At each end of its swing, a robot's turret must be stopped by a fixed steel bar inside the pedestal; this part turns with the turret and meets the bar 170 degrees either way from mid-travel. From the slewing axis, the bar's near face is at 129.5 mm, and it is 25 mm deep radially and 20 mm wide. The part goes under a reducer's flange, round a body of 218 mm diameter, where twelve M8 screws sit on a 233 mm circle, the first 15 degrees from the line through the axis and the bar at mid-travel. Two 8 mm dowels stand on that line, on the same circle. It must pass a 284 mm opening. A crash can bring just under 5 kN m; 20 a year are needed.

This is a ring with one tooth, laser-cut from 15 mm S355 and then drilled. The ring runs from 109.5 to 128 mm radius, so it clears the reducer's body by 0.5 mm and the bar by 1.5 mm, and seats the M8 heads fully.

The tooth stands opposite the bar at mid-travel and reaches 141 mm radius at its corners, 1 mm inside the opening. Where they meet, it overlaps the bar by 10.9 mm. Its flanks are cut so that each lies flat on the bar at 170 degrees; a parallel tooth would strike with an edge.

At 5 kN m the force is 5,000 / 0.135 = 37 kN. On 10.9 × 15 mm of contact that is about 226 MPa, and in shear across the 25 mm root about 100 MPa, both below the steel's yield of 355 MPa, or about 205 in shear.

The dowel behind the tooth fits its 8 mm hole, which is reamed to H7. The far one has 9 mm, so two dowels don't fight over the position.

The model, in build123d:

```python
"""Slew lug."""

import math
from collections import namedtuple
from build123d import *

CLEAR = {3: 3.4, 4: 4.5, 5: 5.5, 6: 6.6, 8: 9, 10: 11}
Bolts = namedtuple("Bolts", "pcd n m start", defaults=[0])
BASE_CASE_BOLTS = Bolts(233, 12, 8, 15)
J1_RANGE = (-170, 170)
SLEW_LUG = (109.5, 128, 140)
SLEW_LUG_T = 15
SLEW_DOWEL = (8, 45)  # two, diameter and length, up through lug and reducer's flange; the lug fits the one behind its tooth and clears the other
SLEW_STOP = (25, 20)
UP = (Align.CENTER, Align.CENTER, Align.MIN)


def sin(degrees):
    return math.sin(math.radians(degrees))


def cos(degrees):
    return math.cos(math.radians(degrees))


def polar(radius, degrees):
    return Vector(radius * cos(degrees), radius * sin(degrees))


def spots(bolts):
    return [tuple(polar(bolts.pcd / 2, bolts.start + 360 * k / bolts.n))[:2] for k in range(bolts.n)]


def rounds(at, d, z0, z1, mode=Mode.SUBTRACT):
    """Holes (or pins) between two levels."""
    with Locations(*[(x, y, min(z0, z1)) for x, y in at]):
        Cylinder(d / 2, abs(z1 - z0), align=UP, mode=mode)


SLEW_DOWELS = FAR_DOWEL, TOOTH_DOWEL = spots(Bolts(BASE_CASE_BOLTS.pcd, 2, SLEW_DOWEL[0]))

(inner, outer, tip), meet = SLEW_LUG, 180 - J1_RANGE[1]
half = lambda x: (x * sin(meet) - SLEW_STOP[1] / 2) / cos(meet)  # the tooth's flanks lie flat on the bar
with BuildPart() as lug:
    with BuildSketch():
        Circle(outer)
        Polygon((-inner, half(inner)), (-tip, half(tip)), (-tip, -half(tip)), (-inner, -half(inner)), align=None)
        Circle(inner, mode=Mode.SUBTRACT)
    extrude(amount=SLEW_LUG_T)
    rounds([*spots(BASE_CASE_BOLTS), FAR_DOWEL], CLEAR[BASE_CASE_BOLTS.m], 0, SLEW_LUG_T)
    rounds([TOOTH_DOWEL], SLEW_DOWEL[0], 0, SLEW_LUG_T)

result = lug.part
```
